A driverless factory vehicle has a drive wheel on each side, and electronics and cables close to it. This part closes off the wheel's space from them. Positions are from the axle in plan and from the floor.
- Wheel: 180 mm diameter, 50 mm wide, its middle 300 mm from the vehicle's centre line and its axle 90 mm up. It moves 8 mm up and down.
- Floor plate: top face 34 mm up, cut away to 105 mm ahead of and behind the axle. It has an M5 thread 124 mm ahead and one 124 mm behind, both 310 mm from the centre line.
- Side wall: inner face 328 mm from the centre line, with an arch of 105 mm radius about the axle.
- Neighbouring units start 137 mm ahead of the axle.
- Below 75 mm, the room less than 290 mm from the centre line belongs to the suspension.
- Grit and kicked-up debris, indoors.
- 600 a year.

The guard has to follow the tyre closely without touching it at full travel. I make it one strip of 2.66 mm mild steel, laser cut, with the feet bent first and the arch rolled after. An inside radius of 106 mm leaves 16 mm round the tyre, and 8 mm when the wheel is fully up. It also sits just behind the wall's 105 mm arch, so its edge doesn't show.

The strip is 55 mm wide, from 272 to 327 mm, and so covers the whole tyre down to 78 mm and stops 1 mm short of the wall. Below 78 mm its legs narrow to the outer 34 mm, which leaves the suspension its room but bares the inner 18 mm of the tyre. Grit can pass there, ahead of and behind the wheel, through a gap 18 mm wide and 44 mm high. The guard can't close these gaps, since 15 of their 18 mm are the suspension's. I therefore ask the designer of the units ahead for an upright steel plate on the end that faces the wheel, 137 mm ahead of the axle. It has to reach from 270 to 300 mm from the centre line, and from the floor plate up to 120 mm: with the wheel fully down, grit that flies straight off the tyre and just clears the leg's edge at 78 mm is 117 mm up when it gets there. Below 75 mm the plate's inner 20 mm stand in the suspension's room as the brief draws it, so the suspension's designer has to agree to it too. The guard's foot ends 4 mm short of this plate. Until the plate is fitted, the electronics and cables ahead lie open to grit. The brief has no units behind the wheel, but a cable led across the gap there would need such a plate too. Each foot turns outward to 133 mm and has one 5.5 mm hole over the floor's thread. One screw a foot is enough, since the guard carries only itself. Tumbling takes off the sharp edges, and paint keeps off rust.

The model, in FreeCAD:

```python
"""Wheel guard."""

import math
import FreeCAD as App
import Part
from FreeCAD import Vector


def grid(xs, ys):
    return [(x, y) for x in xs for y in ys]


def pair(half, middle=0):
    return middle + half, middle - half


SIDES = (1, -1)  # ahead of and behind the axle
SHEET = 2.66
FLOOR = 7.94
BEND_R = 2.7  # inside radius of the bends at the feet
CLEAR = {3: 3.4, 4: 4.5, 5: 5.5, 6: 6.6, 8: 9, 10: 11, 12: 13}
ARCH_R = 105
FLOOR_Z = 26
FLOOR_TOP = FLOOR_Z + FLOOR
GUARD_Y, GUARD_LEG_Y, GUARD_FOOT, GUARD_WAIST = (272, 327), 293, 133, 78
GUARD_SCREWS = grid(pair(124), (310,))
WHEEL_R = 90


def drill(shape, places, diameter, depth=30):
    """Through holes, depth / 2 to each side of their places."""
    holes = [Part.makeCylinder(diameter / 2, depth, p - Vector(0, 0, depth / 2)) for p in places]
    return shape.cut(holes)


def at_height(points, z):
    return [Vector(x, y, z) for x, y in points]


def folded(arch, z, radius):
    """The edges of one face of the bent sheet, from foot to foot over the arch."""
    def at(x, z):
        return Vector(x, GUARD_Y[1], z)

    edges = [Part.Arc(at(-arch, WHEEL_R), at(0, WHEEL_R + arch), at(arch, WHEEL_R)).toShape()]
    middle = radius * (1 - math.sqrt(0.5))
    for s in SIDES:
        foot_end = at(s * (arch + radius), z)
        leg_end = at(s * arch, z + radius)
        edges += [
            Part.LineSegment(at(s * GUARD_FOOT, z), foot_end).toShape(),
            Part.Arc(foot_end, at(s * (arch + middle), z + middle), leg_end).toShape(),
            Part.LineSegment(leg_end, at(s * arch, WHEEL_R)).toShape(),
        ]
    return edges


r = ARCH_R + 1
edges = folded(r, FLOOR_TOP, BEND_R + SHEET) + folded(r + SHEET, FLOOR_TOP + SHEET, BEND_R)
for s in SIDES:
    tip = Vector(s * GUARD_FOOT, GUARD_Y[1], FLOOR_TOP)
    edges.append(Part.LineSegment(tip, tip + Vector(0, 0, SHEET)).toShape())
section = Part.Face(Part.Wire(Part.sortEdges(edges)[0]))

guard = section.extrude(Vector(0, GUARD_Y[0] - GUARD_Y[1], 0))
guard = guard.cut(Part.makeBox(3 * r, GUARD_LEG_Y, GUARD_WAIST, Vector(-1.5 * r, 0, 0)))
guard = drill(guard, at_height(GUARD_SCREWS, FLOOR_TOP), CLEAR[5], 8)

result = guard
Part.show(result)
```
